Mains wiring on the outside of a parts washer's steel tank needs an enclosure that no splash of cleaner can enter, and any exposed metal on it is earthed through an M4 ring terminal. From its centre on the tank's wall, four M4 studs stand at 34 mm to each side and 39.5 mm up and down; a foam gasket, 144 x 94 mm outside and 104 x 54 mm inside, is held at 2 mm thick by rings on the studs; the pump's lead comes through the wall 34 mm rearward and 13 mm up, in a gland that protrudes 6 mm; the tank's rim hangs 50 mm above. It carries a sealed rocker switch facing the front, with a 30 x 22 mm body, a 33 x 25 mm bezel and 27 mm of depth with its tabs, and an M12 cord gland facing down, with a 15 mm sealing washer and a 17 mm nut; the workshop is unheated, and output is 20,000 a year.

Water must stay out, so the box is a seamless pan with one open side, and that side is closed by the tank's wall. It is drawn in two steps from 0.76 mm DC01, to which the earth stud can be welded, and powder-coated.

- **Flange.** It is 17 mm wide and brings the outline to 144 x 94 mm, the gasket's size. Its top edge stays 3 mm below the rim. Four 5 mm holes give the M4 studs 0.5 mm a side.
- **Depth.** At 44 mm, less the bends, the sides keep 33 mm of flat. The bezel needs 25 mm of it, and both seals need a flat face.
- **Front.** The side is 60 mm high with 12 mm corners, which leaves 36 mm of flat for the 33 mm bezel. The cut-out is 30.2 x 22.2 mm.
- **Underside.** The 12.2 mm gland hole is here, so water runs down the cord and away from the box.
- **Length.** 110 mm leaves room for the wires between the switch's tabs and the lead's gland.

CAD program (OpenSCAD, mm):

```openscad
// Switch box. The origin is the centre of its closed outer face, 46 mm out from the tank's wall;
// x points to the front, y up and z toward the wall.

$fn = 96;

G22 = 0.76;
DIE_R = 4;
NUT_HOLE = 5;
SWITCH_W = 110;
SWITCH_H = 60;
SWITCH_D = 44;
BOX_STUDS = [68, 79];
CORNER = 12;
EDGE = 6;
FLANGE = 17;
ROCKER_CUT = [30.2, 22.2];
FITTING_Z = 22.5;
GLAND_X = -12;
GLAND_HOLE = 12.2;

BEND_STEPS = 8;


function arc(centre, r, from, to, steps = BEND_STEPS) =
    [for (i = [0:steps]) let (a = from + (to - from) * i / steps)
        centre + r * [cos(a), sin(a)]];

// Rounded rectangle at height z, counterclockwise from above
function ring(length, width, corner, out, z) =
    let (x = length / 2 - corner, y = width / 2 - corner,
         centres = [[x, y], [-x, y], [-x, -y], [x, -y]])
    [for (i = [0:3])
        for (p = arc(centres[i], corner + out, 90 * i, 90 * (i + 1), $fn / 4))
            [p[0], p[1], z]];


// A drawn pan on z = 0 by its outside sizes, with an outward flange
module drawn(length, width, corner, depth, edge, t, flange) {
    foot = [-edge, edge];
    brim = [DIE_R, depth - t - DIE_R];

    // Section of the skin: [distance out from the wall, z], up the outside and down the inside
    wall = concat(
        arc(foot, edge, -90, 0),
        arc(brim, DIE_R, 180, 90),
        [[flange, depth - t], [flange, depth]],
        arc(brim, DIE_R + t, 90, 180),
        arc(foot, edge - t, 0, -90)
    );
    n = 4 * ($fn / 4 + 1);
    last = len(wall) - 1;

    polyhedron(
        points = [for (w = wall) each ring(length, width, corner, w[0], w[1])],
        faces = concat(
            [[for (j = [0:n - 1]) j]],
            [for (k = [0:last - 1]) for (j = [0:n - 1])
                let (m = (j + 1) % n, low = k * n, high = low + n)
                each [[low + j, high + j, high + m],
                      [low + j, high + m, low + m]]],
            [[for (j = [n - 1:-1:0]) last * n + j]]
        ),
        convexity = 6
    );
}


module pierce(d, depth = 8) {
    cylinder(d = d, h = depth, center = true);
}


difference() {
    drawn(SWITCH_W, SWITCH_H, CORNER, SWITCH_D, EDGE, G22, FLANGE);

    union() {
        // Box studs
        for (x = [-1, 1], y = [-1, 1])
            translate([x * BOX_STUDS[0] / 2, y * BOX_STUDS[1] / 2, SWITCH_D])
                pierce(NUT_HOLE);

        // Cord gland
        translate([GLAND_X, -SWITCH_H / 2, FITTING_Z])
            rotate([90, 0, 0])
                pierce(GLAND_HOLE);

        // Rocker switch
        translate([SWITCH_W / 2, 0, FITTING_Z])
            cube([4, ROCKER_CUT[0], ROCKER_CUT[1]], center = true);
    }
}
```
